- Topmost cover on the front of a vertical rack power strip, over its wiring. Once the wires are joined, it is keyed to the panel below from behind, and the two slide down the housing's grooves together. The end cap follows.
- Heights run from the seam with the panel below, depths from the front.
- Housing: opening 44 wide, lips 1.5 thick, grooves behind them 2.4 deep out to ±29.5. It ends at height 42.
- 3 mm must stay free below the housing's end, for heat growth.
- An apron on the end cap, 47 wide, hangs down to height 35 at 1.8 to 3.6 deep. This panel may rise 3 toward it.
- The panel below has a 1.8 face and two pins, 2.4 thick and 1.8 high, at ±14 and 2 below the seam. Its back is free for 5 below the seam.
- Two springs, 6 outside, press down with 20 N each for the product's life, at ±16.5, height 24.6, 6.9 deep.
- Wires start 14 deep.
- Brief 200 N push with a flat hand.
- Yearly need: 20,000.

The springs never let go, so their load path shapes the back. They press on the flat of the top rib, 5.1 mm behind the face. That would keep a 1.2 mm rib bent for years, so a brace stands under each spring and ties the three ribs together. The ribs stand 8 mm behind the face and also carry the hand's push from tongue to tongue.

It is a PC-ABS V0 moulding, 39 mm tall, which leaves the 3 mm for growth. The tongues are 1.8 mm thick in the 2.4 mm grooves. They stop 7.3 mm below the top edge, so that the panel can rise 3 mm and still miss the apron. A lip reaches 5 mm down behind the lower panel, with two 2.8 mm holes for its pins.

The face has a raised field, 1.5 mm high. It is hollow behind, so its wall stays 1.8 mm.

The model, in CadQuery:

```python
"""Head panel: x across, y up from the panel's middle, which is 19.5 above the seam, z rearward from the front."""

import cadquery as cq

OPENING = 44
SKIN = 1.5
TRACK = 2.4
APRON_L = 7
UNIT = 42
SEAM, SIDE_PLAY, TRACK_PLAY, END_PLAY = 0.4, 0.4, 0.3, 0.3
EXPANSION = 3  # above the head panel; the plastic stack takes it up at 65 C
FACE = SKIN + TRACK_PLAY
DRAFT = 0.6
TONGUE_X, TONGUE_T, WEB = 27, TRACK - 2 * TRACK_PLAY, 1.8  # tongues in the housing's grooves
LAP = 5  # each module's lip lies behind the face of the one below
KEY_HOLE = 2.8
KEY_AT = 2
KEY_PITCH = 28
PILLOW_W, PILLOW_L, PILLOW_H = 40, 36, 1.5
PANEL_RIB, PANEL_RIBS = 8, [-13.5, -4.5, 4.5, 13.5]
LEAD_IN = 0.6
RIB = 1.2
SPRING_X = 16.5
UP = (True, True, False)
ONWARD = (True, False)


def flipped(z):
    """A plane at height z that looks along -z and keeps y."""
    return cq.Plane(origin=(0, 0, z), xDir=(-1, 0, 0), normal=(0, 0, -1))


def keys(y):
    return [(side * KEY_PITCH / 2, y - KEY_AT) for side in (-1, 1)]


def face_plate(length, lapped=LAP):
    """The face, and behind it two tongues and a lip, shifted down so that each seam is lapped from side to side."""
    half, end = OPENING / 2 - SIDE_PLAY, length / 2
    face = cq.Workplane("XY").box(2 * half, length, FACE, centered=UP).faces("<Z").edges().chamfer(SEAM)
    tongues = (
        cq.Workplane("XY", origin=(0, -end - LAP, FACE))
        .rect(2 * TONGUE_X, length + LAP - lapped - END_PLAY, centered=ONWARD)
        .extrude(TONGUE_T)
    )
    gap = (
        cq.Workplane("XY", origin=(0, WEB - end, FACE))
        .rect(2 * (half - WEB), length, centered=ONWARD)
        .extrude(TONGUE_T)
    )
    key_holes = (
        cq.Workplane("XY", origin=(0, 0, FACE))
        .pushPoints(keys(-end))
        .circle(KEY_HOLE / 2)
        .extrude(TONGUE_T)
    )
    return (
        face.union(tongues.cut(gap).cut(key_holes))
        .edges("|X")
        .filter(lambda e: max(abs(v.X) for v in e.Vertices()) > half + WEB)
        .chamfer(LEAD_IN)
    )


def pillow(z, inset):
    outline = cq.Sketch().rect(PILLOW_W - inset, PILLOW_L - inset).vertices().fillet(6)
    return cq.Workplane(flipped(z)).placeSketch(outline).extrude(PILLOW_H, taper=60)


def panel_ribs(places):
    return (  # from tongue to tongue behind a blank panel
        cq.Workplane("XY", origin=(0, 0, FACE - PILLOW_H))
        .pushPoints([(0, y) for y in places])
        .rect(OPENING - 2 * SIDE_PLAY - WEB, RIB)
        .extrude(PILLOW_H + PANEL_RIB, taper=DRAFT)
    )


panel = (
    face_plate(UNIT - EXPANSION, lapped=APRON_L)
    .union(pillow(0, 0))  # raised field, hollow behind
    .cut(pillow(FACE, 2))
    .faces("<Z")
    .edges()
    .fillet(3)
)
panel = panel.union(panel_ribs(PANEL_RIBS[:3]))  # the springs bear on the top rib; the cap's apron backs the upper edge
braces = (  # a brace under each spring
    cq.Workplane("XY", origin=(0, PANEL_RIBS[0], FACE - PILLOW_H))
    .pushPoints([(-SPRING_X, 0), (SPRING_X, 0)])
    .rect(RIB, PANEL_RIBS[2] - PANEL_RIBS[0], centered=ONWARD)
    .extrude(PILLOW_H + PANEL_RIB, taper=DRAFT)
)

result = panel.union(braces)
```
